- This part holds the insulator of a 36 kV outdoor pole fuse on its crossarm bracket. It is the insulator's only support, and it is earthed.
- Datum: the axis and mid-length of the insulator's glass-epoxy rod, 31.8 mm in diameter. The rod runs through unbroken.
- Bracket: a level seat with an M12 or 1/2 inch bolt. The bolt's centre is 126 mm from the rod's axis and 15 mm below mid-length. The seat is tipped 17 degrees from square to the rod, so that the rod's top leans away from the bracket.
- Silicone is moulded over the joint: 55 mm across and 48 mm long round the rod, then 47 x 18 mm out to 49 mm from the axis.
- Load: a lineman's 200 N pull, up to 404 mm from the bracket bolt.
- Outdoors, -40 to 45 °C, for years without attention.
- 20,000 a year.

Everything hangs on one bolt, so the section through the bolt hole decides the material. The pull gives 200 N × 0.404 m = 81 N m. Beside the 13.5 mm hole about 26 × 10 mm of metal is left, which makes 81,000 / (26 × 10² / 6) = 187 MPa. I take C45, drop forged in one piece with its sleeve so that no weld carries this moment, and galvanised.

The rod must not be drilled, so the sleeve is crimped on it. The bore is 32 mm, which slides over the rod, and each mouth flares by 1 mm so that no sharp edge is pressed into the glass.

Forging draft leaves the sleeve tapered, and crimping dies would squeeze a taper unevenly. I therefore machine a parallel land at each end, 41 mm across and 13 mm long. The 16 mm between them stays full, because the 10 mm tang and its 3 mm root fillets join there.

The tang is 40 mm wide and bends 17 degrees, which gives the lean on a level seat.

The part in CadQuery (millimetres):

```python
"""Centre fitting."""

from math import cos, radians, sin, tan
import cadquery as cq


def step(start, length, angle):
    """The point that lies a length from start, at an angle from +x."""
    return start[0] + length * cos(radians(angle)), start[1] + length * sin(radians(angle))


SLEEVE_D = 48
MID_SLEEVE_L = 42
SLEEVE_BORE, SLEEVE_FLARE = 32, 1  # slides over the ground rod before it is crimped
BARREL_D = 41
MID_BARREL_L = 13
DRAFT, FORGED_FILLET, FORGED_EDGE = 5, 3, 2
TANG_KNEE, TANG_L, TANG_T, TANG_ANGLE, TANG_R = (78, 0), 70, 10, 17, 20
TANG_W = 40
TANG_HOLE, TANG_HOLE_END, TANG_END_R = 13.5, 20, 25  # for the M12 or 1/2 inch bolt of a NEMA B bracket


def spot(point, y=0):
    return point[0], y, point[1]


TANG_SEAT = cq.Workplane(
    "XY", origin=spot(step(TANG_KNEE, TANG_L - TANG_HOLE_END, -TANG_ANGLE))
).transformed(rotate=(0, TANG_ANGLE, 0))


def blend(body, radius, point):
    """Rounds the edge whose centre lies nearest to the point."""
    return body.edges(cq.selectors.NearestToPointSelector(point)).fillet(radius)


def barrel_cut(length):
    """What is cut from a sleeve whose end lies at z = 0: the draft outside, and the flare of its mouth."""
    bore = SLEEVE_BORE / 2
    flare = (
        cq.Workplane("XZ")
        .polyline([(0, 0), (bore + SLEEVE_FLARE, 0), (bore, -SLEEVE_FLARE), (0, -SLEEVE_FLARE)])
        .close()
        .revolve(360, (0, 0, 0), (0, 1, 0))
    )
    return cq.Workplane("XY").circle(SLEEVE_D / 2).circle(BARREL_D / 2).extrude(-length).union(flare)


flat = TANG_W / 2 - TANG_T / 2 * tan(radians(DRAFT))

# the room beyond the tang's round end
tang_end = (
    TANG_SEAT.transformed(rotate=(0, 0, 180), offset=(TANG_HOLE_END - TANG_END_R, 0, 0))
    .circle(TANG_END_R)
    .extrude(TANG_T, both=True, taper=TANG_ANGLE + DRAFT, combine=False)
)
beyond = TANG_SEAT.box(
    TANG_W, 2 * TANG_W, TANG_T + 1, centered=(False, True, True), combine=False
).cut(tang_end)

bend = TANG_R * tan(radians(TANG_ANGLE / 2))
path = (
    cq.Workplane("XZ")
    .moveTo(0, 0)
    .lineTo(TANG_KNEE[0] - bend, 0)
    .tangentArcPoint(step(TANG_KNEE, bend, -TANG_ANGLE), relative=False)
    .lineTo(*step(TANG_KNEE, TANG_L + 1, -TANG_ANGLE))
    .wire()
)
tang = (
    cq.Workplane("YZ")
    .polyline([
        (TANG_W / 2, 0), (flat, TANG_T / 2), (-flat, TANG_T / 2),
        (-TANG_W / 2, 0), (-flat, -TANG_T / 2), (flat, -TANG_T / 2),
    ])
    .close()
    .sweep(path)
    .cut(beyond)
)

sleeve = (
    cq.Workplane("XY")
    .transformed(rotate=(0, 0, 180))
    .circle(SLEEVE_D / 2)
    .extrude(MID_SLEEVE_L / 2, both=True, taper=DRAFT)
)
fitting = tang.union(sleeve)
for side in (1, -1):
    fitting = blend(fitting, FORGED_FILLET, (SLEEVE_D / 2, 0, side * TANG_T / 2))
    fitting = blend(fitting, FORGED_EDGE, (0, 0, side * MID_SLEEVE_L / 2))

mouth = barrel_cut(MID_BARREL_L).translate((0, 0, MID_SLEEVE_L / 2))
result = (
    fitting
    .cut(cq.Workplane("XY").circle(SLEEVE_BORE / 2).extrude(MID_SLEEVE_L, both=True))
    .cut(mouth)
    .cut(mouth.mirror("XY"))
    .cut(TANG_SEAT.circle(TANG_HOLE / 2).extrude(TANG_T, both=True, combine=False))
)
```
